- Keeps grinding dust and spatter out of a control box, between its front and a removable panel.
- Panel: flat, 212 x 140 mm, corners rounded to 2 mm. When screwed down it stands 1 mm off the box.
- Screws: six M4, at 0 and ±99 mm across and ±62.5 mm up, measured from the panel's middle. They pass through the seal.
- Box front at top and bottom: lips 15 mm wide, level with the panel's long edges.
- Box front at left and right: only the bare edge of a 2 mm plate, level with the panel's short edges.
- The panel comes off for service, with its wiring attached. The seal must come away with it and seal again afterwards.
- Switches and wiring behind the panel need the middle free, at least 180 x 100 mm.
- Quantity: 600 a year.

Closed-cell foam keeps dust out with little pressure and springs back when the panel is taken off. One face is self-adhesive, so the gasket stays on the panel. It is laser-cut in one piece, which leaves no joints at the corners and needs no cutting die for 600 a year.

- **Thickness.** 1.5 mm, squeezed to the 1 mm gap: a third of its height, which takes up small waves in the sheet.
- **Top and bottom.** The bands are 15 mm wide, like the lips. Each 4.5 mm screw hole has 5.25 mm of foam left above and below it.
- **Ends.** Here the box offers only a 2 mm edge. The bands are 8 mm wide all the same: they reach 6 mm past that edge, as a strip only 2 mm wide would be hard to handle and stick.
- **Window.** What remains is 196 x 110 mm, with 4 mm corners, more than the parts behind the panel need.

The model, in OpenSCAD:

```openscad
// Panel gasket.

$fn = 96;

BOX_L = 212;
BOX_H = 140;
LIP = 15;
PANEL_GRID = [99, 125];
GASKET_T = 1.5;
GASKET_END = 8;
CLEAR = 4.5;  // M4

module grid(size, nx = 2) {
    for (i = [0 : nx - 1], j = [-0.5, 0.5])
        translate([size[0] * (i - (nx - 1) / 2), size[1] * j])
            children();
}

module rounded_rect(l, h, r) {
    offset(r = r)
        square([l - 2 * r, h - 2 * r], center = true);
}

module panel_outline() {
    difference() {
        rounded_rect(BOX_L, BOX_H, 2);
        grid(PANEL_GRID, 3)
            circle(d = CLEAR);
    }
}

module gasket() {
    linear_extrude(height = GASKET_T)
        difference() {
            panel_outline();
            rounded_rect(BOX_L - 2 * GASKET_END, BOX_H - 2 * LIP, 4);
        }
}

gasket();
```
